- The small gear on a floor robot's wheel axle, driven by a bevel gear at right angles.
- Datum: the crossing point of the two axes, x along the axle.
- Mate: 22 straight teeth, module 0.6, 20° pressure angle, face 2.5. This gear has 12 teeth.
- Axle: 2.4 thick and knurled from a collar outward. The collar is 3.2 across and lies at x 4.0 to 4.8; this gear is pushed on from the outer end until it meets the collar.
- Housing wall at x 7.7, which it must not rub. The axle can float 0.2 toward it.
- Torque 58 mN m when the wheels are held by hand, for seconds until a fuse trips; a few mN m in running at 206 rpm. In the jam the teeth push it outward with about 3 N.
- Greased. 300,000 a year.

The mate sets the teeth, so what remains is the grip on the axle and the strength. I mould it in acetal, which runs well in grease.

The bore is 2.38 mm on the 2.4 mm knurled seat, from x 4.8 to the back face at 6.9. Less a lead-in of 0.15 at its mouth, that leaves 1.95 mm of grip, which carries the torque and the outward push. The front face has a recess 3.4 mm across and only 0.1 deep, whose floor stops against the collar. That sets the mesh without a gauge.

The back stays 0.8 mm from the housing wall, so 0.2 of float and the remains of a gate there do no harm.

The teeth are the weak point: 58 / 3.0 mm = 19.3 N, and 19.3 / (2.5 × 0.5 × 0.27) is about 57 MPa against a yield of about 65. That is acceptable for a short jam, but needs a test.

The model, in CadQuery:

```python
"""Bevel pinion. The origin is the crossing point of the two axes; z here is the brief's x, outward along the axle."""

from math import acos, atan, cos, degrees, hypot, pi, radians, sin, tan
import cadquery as cq

THIN = 1.2
TURRET_HALF = 8.9
BEVEL_MODULE = 0.6
BEVEL_TEETH = 22
PINION_TEETH = 12
BEVEL_FACE = 2.5
PINION_SEAT_D, PINION_FRONT = 2.4, 4.8
BACKLASH = 0.12
PRESSURE_ANGLE = 20
PIN_HEAD_D = 3.2


def polar(radius, angle):
    return radius * cos(radians(angle)), radius * sin(radians(angle))


def turned(*profile):
    """Revolves a profile of (radius, z) about the z axis."""
    return cq.Workplane("XZ").polyline(profile).close().revolve(360, (0, 0), (0, 1))


def flank(module, teeth):
    """(radius, half the tooth's angle) along an involute flank: root, base circle, pitch circle, tip."""
    pitch = module * teeth / 2
    base, root = pitch * cos(radians(PRESSURE_ANGLE)), pitch - 1.25 * module

    def involute(radius):
        angle = acos(min(base / radius, 1))
        return tan(angle) - angle

    half = (pi * module - BACKLASH) / 4 / pitch + involute(pitch)
    points = [(r, degrees(half - involute(r))) for r in (max(base, root + 0.05), pitch, pitch + module)]
    return [(root, points[0][1] * points[0][0] / root * 1.02), *points]


def bevel_teeth(teeth, mate, back):
    """A straight bevel gear above its apex at the origin, with a tooth on +x and its back face at z = back."""
    cone, reach = atan(teeth / mate), BEVEL_MODULE * hypot(teeth, mate) / 2
    spread = teeth / cos(cone)
    pitch, inner = BEVEL_MODULE * spread / 2, 1 - BEVEL_FACE / reach

    def on_back_cone(height, size=1):
        return size * (reach * sin(cone) + height * cos(cone)), size * (reach * cos(cone) - height * sin(cone))

    tip, toe, heel = on_back_cone(BEVEL_MODULE), on_back_cone(BEVEL_MODULE, inner), on_back_cone(-1.6 * BEVEL_MODULE, inner)
    gear = turned((0, heel[1]), heel, toe, tip, (tip[0] - 0.03, back), (0, back))

    side = [polar(r, 180 / spread - a) for r, a in flank(BEVEL_MODULE, spread)]
    side.append((2 * side[3][0] - side[2][0], 2 * side[3][1] - side[2][1]))
    # Square to the pitch cone's side, x pointing out along the tooth's height
    across = cq.Plane(origin=(0, 0, 0), xDir=(cos(cone), 0, -sin(cone)), normal=(sin(cone), 0, cos(cone)))
    sections = []
    for size in (0.8 * inner, 1.35):
        left, right = ([((u - pitch) * size, s * v * size) for u, v in side] for s in (1, -1))
        sections.append(
            cq.Workplane(across)
            .workplane(offset=reach * size)
            .moveTo(*left[0])
            .lineTo(*left[1])
            .threePointArc(left[2], left[3])
            .lineTo(*left[4])
            .lineTo(*right[4])
            .lineTo(*right[3])
            .threePointArc(right[2], right[1])
            .lineTo(*right[0])
            .close()
            .val()
        )
    gap = cq.Workplane(obj=cq.Solid.makeLoft(sections, True))
    for i in range(teeth):
        gear = gear.cut(gap.rotate((0, 0, 0), (0, 0, 1), (i + 0.5) * 360 / teeth))
    return gear


PINION_BACK = TURRET_HALF - THIN - 0.8


def make_bevel_pinion():
    head, seat, lead_in = (PIN_HEAD_D + 0.2) / 2, (PINION_SEAT_D - 0.02) / 2, 0.15
    # Room for the pin's head, then the chamfered seat
    bore = turned(
        (0, 0),
        (head, 0),
        (head, PINION_FRONT),
        (seat + lead_in, PINION_FRONT),
        (seat, PINION_FRONT + lead_in),
        (seat, PINION_BACK),
        (0, PINION_BACK),
    )
    return bevel_teeth(PINION_TEETH, BEVEL_TEETH, PINION_BACK).cut(bore)


result = make_bevel_pinion()
```
